A pair of round bars joins the end frames of an underwater vehicle and carries its gripper arm; frames, collars and clamps are all bored for 6 mm, and the frames' seats are 352 mm apart with an M2.5 screw into each bar end. From the front end, the arm's clamps pinch the bar at 16 and 64 mm, a collar supports it from 70 mm, and M3 screws are wanted at 149 mm for a second collar, at 265 and 315 mm for accessories and at 337 mm for trim plates. When the jaws snag as the vehicle is handled, the arm puts 22 N m on the pair as opposite forces at the two clamps, in sea water; 3,000 bars a year.

Bending at the front clamp decides this bar. Half of 22 N m over 48 mm is 229 N at each clamp. The front support takes 11 N m / 70 mm = 157 N, and over 16 mm that is 2.5 N m. A solid 6 mm bar has a section modulus of 21 mm³, so it carries about 120 MPa. 6061-T6 yields near 275.

An M3 cross hole leaves under a third of that modulus. Near the front clamp the stress would be about 400 MPa and the bar would bend. So nothing is drilled ahead of 149 mm, and the arm is held by clamps alone.

Behind that the bar has through-tapped M3 holes at 149, 265, 315 and 337 mm, and two more at 188 and 230 mm. Each end has 7 mm of M2.5 thread.

Drawn bar is already round and to size. It is only sawn to 352 mm, drilled and tapped in a jig, and anodised.

The part in CadQuery (millimetres):

```python
"""Lower rail, along z. Its front end lies at z = 48 (RAIL_Y), so places here are 48 more than those counted from that end."""

import cadquery as cq

SIDES = (1, -1)
FRAME_SPAN = 448  # from the front frame's origin to the rear frame's
COLLAR_Y = 197
COLLAR_YS = (COLLAR_Y, 121)  # the one at 121 supports the bars just behind the arm's clamps
RAIL_D = 6
RAIL_Y = 48
MOUNT_PITCH = 50
FRONT_MOUNT = 88
REAR_MOUNT = 338
TRIM_STATION = 385
RAIL_STATIONS = sorted([*(y + side * MOUNT_PITCH / 2 for y in (FRONT_MOUNT, REAR_MOUNT) for side in SIDES), *COLLAR_YS, 162, 236, 278, TRIM_STATION])
LOWER_RAIL_STATIONS = [y for y in RAIL_STATIONS if y >= COLLAR_Y]  # the lower rails are whole where they carry the claw
CROSS_TAP = 3


def tapped(size, pitch, length):
    """A blind tapped hole with its drill point, from the front end of the rail along +z."""
    d = size - pitch
    depth = length + 2 * pitch + 0.3 * size
    point = 0.3 * d
    return (
        cq.Workplane("XZ", origin=(0, 0, RAIL_Y))
        .polyline([(0, 0), (size / 2, 0), (size / 2, length), (d / 2, length), (d / 2, depth - point), (0, depth)])
        .close()
        .revolve(360, (0, 0, 0), (0, 1, 0))
    )


end_hole = tapped(2.5, 0.45, 7)
cross_holes = (
    cq.Workplane("XZ")
    .pushPoints([(0, y) for y in LOWER_RAIL_STATIONS])
    .circle(CROSS_TAP / 2)
    .extrude(RAIL_D, both=True)
)

rail = (
    cq.Workplane("XY", origin=(0, 0, RAIL_Y))
    .circle(RAIL_D / 2)
    .extrude(FRAME_SPAN - 2 * RAIL_Y)
    .cut(end_hole)
    .cut(end_hole.mirror("XY", (0, 0, FRAME_SPAN / 2)))
    .cut(cross_holes)
)

result = rail
```
